- Rear cross wall of a mount on a bicycle. It carries one end of a gyro box and the electrical switchgear.
- Datum: centre plane, and the underside of the box floor; depths run down from it.
- Floor: two M8 bolts from above, 82 mm each side.
- Side plates: 6 mm thick, inner faces 180 mm apart, top edges at depth 69. M6 screws come in from each side at depths 85, 165 and 245.
- Rear face: main switch, 29 mm barrel at depth 120, M5 screws 28 mm each side. Two charge sockets, 23.6 mm barrels, 60 mm each side at the same depth, two M3 screws each, 19 × 24 apart.
- Front face: contactor at depth 210, M5 screws 46 mm each side; bus bar at depth 155, M4 screws 42 mm each side.
- Load: 110 N m in roll: 0.7 kN per floor bolt.
- Dry use. One a year.

Screws enter this wall from its edges, so their threads set its thickness. In 15 mm plate an M8 thread keeps 3.5 mm of metal on each side. 6061-T6 holds threads well and is light; a laser cuts the outline and the edges are then drilled and tapped.

The lower part is 180 mm wide and fits between the side plates. Above them it steps out to 200 mm, so its shoulders stand on their top edges and the box's weight does not hang on screws. The top flares to 270 mm under the floor.

In roll, the two M8 bolts see 110/0.164 = 670 N each. They sit over legs 35 mm wide, which lead the force straight down. Between the legs a 130 × 40 mm window saves 0.2 kg.

The wall reaches down to depth 270, far enough for the contactor and the lowest side screws. Bores of 30 and 24 mm take the switch and sockets.

The model, in OpenSCAD:

```openscad
/*
Bulkhead.

x runs left from the centre plane, z forward from the middle of the wall's thickness.
y runs up, with the underside of the box floor at 800: a depth in the brief is 800 - y.
*/

$fn = 96;
eps = 0.01;

RIGHT = -1;  // the sign of x on each side
LEFT = 1;
SIDES = [RIGHT, LEFT];
PITCH = [[6, 1], [8, 1.25]];  // ISO 261 coarse threads
PLATE_Y = 90;
PLATE_TOP = 731;
RISER_T = 15;
RISER_BOLT_Y = 82;
BULKHEAD_LOW = 530;
BULKHEAD_SCREWS = [715, 635, 555];
SWITCH_AT = 680;
SWITCH_HOLES = 28;
// D-size panel sockets
CHARGE_Y = 60;
CHARGE_HOLE = 24;
CHARGE_HOLES = [[-9.5, 12], [9.5, -12]];
// on the bulkhead's inner face
CONTACTOR_AT = 590;
CONTACTOR_HOLES = [[-46, 0], [46, 0]];
RETURN_AT = 645;
RETURN_HOLES = [[-42, 0], [42, 0]];
FLOOR_AT = 800;

function shifted(points, by) = [for (p = points) p + by];

// Points of an arc about c, from angle a0 to a1.
function arc(c, r, a0, a1, steps = $fn / 4) =
    [for (i = [0:steps]) let (a = a0 + (a1 - a0) * i / steps) c + r * [cos(a), sin(a)]];

module bore(d, points = [[0, 0]]) {
    for (p = points)
        translate(p)
            cylinder(d = d, h = 2 * RISER_T, center = true);
}

// A box between two corners; r rounds its upright edges.
module block(x0, x1, y0, y1, z0, z1, r) {
    translate([0, 0, z0])
        linear_extrude(z1 - z0)
            offset(r = r)
                translate([x0 + r, y0 + r])
                    square([x1 - x0 - 2 * r, y1 - y0 - 2 * r]);
}

// A blind thread that goes down from the origin, drilled 2.5 pitches deeper.
module tapped(d, depth) {
    pitch = lookup(d, PITCH);
    core = (d - pitch) / 2;
    low = depth + 2.5 * pitch;
    rotate_extrude()
        polygon([
            [0, eps], [d / 2, eps], [d / 2, -depth], [core, -depth],
            [core, -low], [0, -low - 0.6 * core]
        ]);
}

// For the side plates and for the floor.
module riser_threads(screws) {
    for (s = SIDES) {
        for (y = screws)
            translate([s * PLATE_Y, y, 0])
                rotate([0, s * 90, 0])
                    tapped(6, 16);
        translate([s * RISER_BOLT_Y, FLOOR_AT, 0])
            rotate([-90, 0, 0])
                tapped(8, 20);
    }
}

// A cross wall between the side plates; its shoulders stand on their top edges and its horns carry the box.
module riser(low, screws) {
    half = concat(
        arc([PLATE_Y - 5, low + 5], 5, -90, 0),
        [[PLATE_Y, PLATE_TOP], [100, PLATE_TOP]],
        arc([100 + 20, 788 - 20], 20, 180, 90),
        arc([135 - 8, 788 + 8], 8, -90, 0),
        [[135, FLOOR_AT]]
    );
    other_half = [for (i = [len(half) - 1:-1:0]) [-half[i][0], half[i][1]]];

    difference() {
        linear_extrude(RISER_T, center = true)
            polygon(concat(half, other_half));
        block(-65, 65, 745, 785, -RISER_T, RISER_T, 10);
        riser_threads(screws);
    }
}

CHARGE_SOCKETS = [for (s = SIDES) [s * CHARGE_Y, SWITCH_AT]];
BULKHEAD_THREADS = [
    [3, [for (c = CHARGE_SOCKETS, h = CHARGE_HOLES) [c[0] + h[0], c[1] - h[1]]]],
    [4, shifted(RETURN_HOLES, [0, RETURN_AT])],
    [5, concat([for (s = SIDES) [s * SWITCH_HOLES, SWITCH_AT]],
               shifted(CONTACTOR_HOLES, [0, CONTACTOR_AT]))]
];

module bulkhead() {
    difference() {
        riser(BULKHEAD_LOW, BULKHEAD_SCREWS);
        bore(30, [[0, SWITCH_AT]]);
        bore(CHARGE_HOLE, CHARGE_SOCKETS);
        for (t = BULKHEAD_THREADS)
            bore(t[0], t[1]);
    }
}

bulkhead();
```
